A 9 kg quadcopter hangs its folding two-bladed propellers under the motors. This is the blade for the rotors that turn clockwise, seen from above.

- The pivot is parallel to the shaft and 23 mm from it. It is a steel bush, 6 mm in diameter and 9.5 mm long, between two plates. Two 1 mm washers and a spring washer of 0.5 mm share that length.
- The blade swings at least 90° each way by hand, and straightens by itself in flight.
- Propeller diameter: 540 mm at most. Pitch: 254 mm.
- Lift: about 11 N a blade at 3,300 rpm; the top speed is 5,000 rpm.
- Blades of one propeller must match closely in mass moment.
- Rain, grit, -20 to 50 °C.
- 400 a year.

Two blades only balance if they come out alike, and the aerofoil must repeat. That calls for a mould, and 400 a year can carry one. PA6-GF30 is stiff and tough, and flows into thin edges.

The eye is 20 mm across and fills the 7 mm left on the bush. It runs into the foil without a neck. A blade of about 30 g, centred some 106 mm from the shaft, pulls 0.030 x 0.106 x 524² = 870 N at 5,000 rpm. Over roughly 86 mm² of the eye, on both sides of the bush, that is 10 MPa, before bending.

The chord is widest, 52.5 mm, at 80 mm radius; seen along the shaft, that is 49 mm. The angle falls from 22° to 8.5° at the tip; at 190 mm it is 12°, which is a pitch of 254 mm. The tip rises 8.5 mm, so that the pull bends the blade against its lift.

Thick plastic would sink and warp. A ring groove in the eye and four grooves along the root, open below with 2° of draft, keep the walls even.

The model, in build123d:

```python
"""Clockwise propeller blade."""

import math
from build123d import *

SIDES = (1, -1)  # upper and lower face of the aerofoil
PIVOT_X = 23
BUSH_D = 6
EYE_D = 20
EYE_T = 7
BLADE_ROWS = [  # radius, leading edge, trailing edge, angle, thickness, rise of the chord line; so coned, the blade's pull takes the bending off its root
    (27, 9, -9, 0, 6.8, 0), (33, 9.5, -10.5, 3, 6.8, 0), (41, 11, -17, 12, 6.4, 0.2), (51, 13, -28, 20, 5.2, 1.6), (64, 14.5, -33.5, 22, 4.3, 2.9), (80, 15, -34, 21, 3.8, 3.1),
    (102, 14.5, -31.5, 19, 3.4, 3), (130, 13, -27.5, 16.5, 3, 3), (160, 11.5, -23.5, 14, 2.6, 3.3), (190, 9.5, -20, 12, 2.2, 3.8),
    (220, 7.5, -16.5, 10.5, 1.9, 4.4), (243, 5.5, -14.5, 9.5, 1.6, 5), (257, 2, -13.5, 9, 1.4, 6), (266.5, -4, -13, 8.5, 1.2, 8.5)]
BLADE_CAMBER, BLADE_EDGE_R = 0.04, 0.45
CORE_Y, CORE_W, CORE_SKIN, CORE_DRAFT = (4.5, 0, -4.5, -9), 1.3, 3.6, 2  # grooves under eye and root keep the moulded walls even
CUT = Mode.SUBTRACT


def outline(corners, radius=0, plane=Plane.XY, inset=0):
    """A polygon with rounded corners, as a sketch on a plane."""
    area = sum(a[0] * b[1] - a[1] * b[0] for a, b in zip(corners, [*corners[1:], corners[0]]))
    with BuildSketch(plane) as sketch:
        Polygon(*(corners if area > 0 else corners[::-1]), align=None)
        if inset:
            offset(amount=-inset, kind=Kind.INTERSECTION)
        if radius:
            fillet(sketch.vertices(), radius)
    return sketch.sketch


def turned(profile, axis=Axis.Z, mode=Mode.ADD):
    """Revolves corners (radius, place along the axis)."""
    if axis == Axis.Z:
        revolve(outline(profile, plane=Plane.XZ), axis, mode=mode)
    else:
        revolve(outline([(along, r) if axis == Axis.X else (r, along) for r, along in profile]), axis, mode=mode)


def blade_surface(station, share, face):
    """y and z on the upper (1) or lower (-1) face of an aerofoil, at a share of its chord."""
    _, lead, trail, angle, thickness, rise = station
    chord, swell = lead - trail, 2 * math.sqrt(share * (1 - share))
    y, half = lead - share * chord, (thickness / 2 - BLADE_EDGE_R) * swell * (1.25 - 0.6 * share) + BLADE_EDGE_R * math.tanh(5 * swell)
    return y, y * math.tan(math.radians(angle)) + rise + BLADE_CAMBER * chord * swell ** 2 * min(angle / 8, 1) + face * half


def blade_faces(station, hand):
    """Upper and lower curve of one aerofoil, from the leading to the trailing edge."""
    curves = [[blade_surface(station, (1 - math.cos(math.pi * k / 12)) / 2, face) for k in range(13)] for face in SIDES]
    return [Edge.make_spline([(station[0] - PIVOT_X, hand * y, z) for y, z in curve], parameters=list(range(13))) for curve in curves]


def aerofoil(hand):
    """The origin is the pivot; hand 1 turns anticlockwise, seen from above."""
    sections = [Face(Wire(blade_faces(station, hand))) for station in BLADE_ROWS]
    with BuildPart() as foil:
        loft(sections)
    return foil.part


def blade_eye():
    bore_r, face_r = BUSH_D / 2 + 0.1, EYE_D / 2 - 0.1
    with BuildPart() as eye:
        turned([(bore_r, -EYE_T / 2), (face_r, -EYE_T / 2), (EYE_D / 2, 0), (face_r, EYE_T / 2), (bore_r, EYE_T / 2)])
    return eye.part


def blade_cores(hand):
    """A ring in the eye, and grooves along the root that run out in the lower face."""
    middle, under, slope = (EYE_D + BUSH_D) / 4, -EYE_T, math.tan(math.radians(CORE_DRAFT))
    groove = lambda at, floor: [(at - CORE_W / 2, floor), (at - CORE_W / 2 - slope * (floor - under), under), (at + CORE_W / 2 + slope * (floor - under), under), (at + CORE_W / 2, floor)]
    with BuildPart() as cores:
        turned(groove(middle, EYE_T / 2 - CORE_SKIN))
        for y in CORE_Y:
            start = (math.sqrt(middle ** 2 - y ** 2), EYE_T / 2 - CORE_SKIN - 0.1) if abs(y) < middle else (EYE_D / 2 + 2, -EYE_T / 2)
            height = lambda station, face: blade_surface(station, (station[1] - y) / (station[1] - station[2]), face)[1]
            floors = [start, *[(station[0] - PIVOT_X, height(station, 1) - CORE_SKIN) for station in BLADE_ROWS[2:4]], (BLADE_ROWS[4][0] - PIVOT_X, height(BLADE_ROWS[4], -1) - 0.4)]
            loft([outline(groove(hand * y, floor), plane=Plane.YZ.offset(x)) for x, floor in floors], ruled=True)
    return cores.part


hand = -1

with BuildPart() as part:
    add([aerofoil(hand), blade_eye()])
    add(blade_cores(hand), mode=CUT)

result = part.part
```
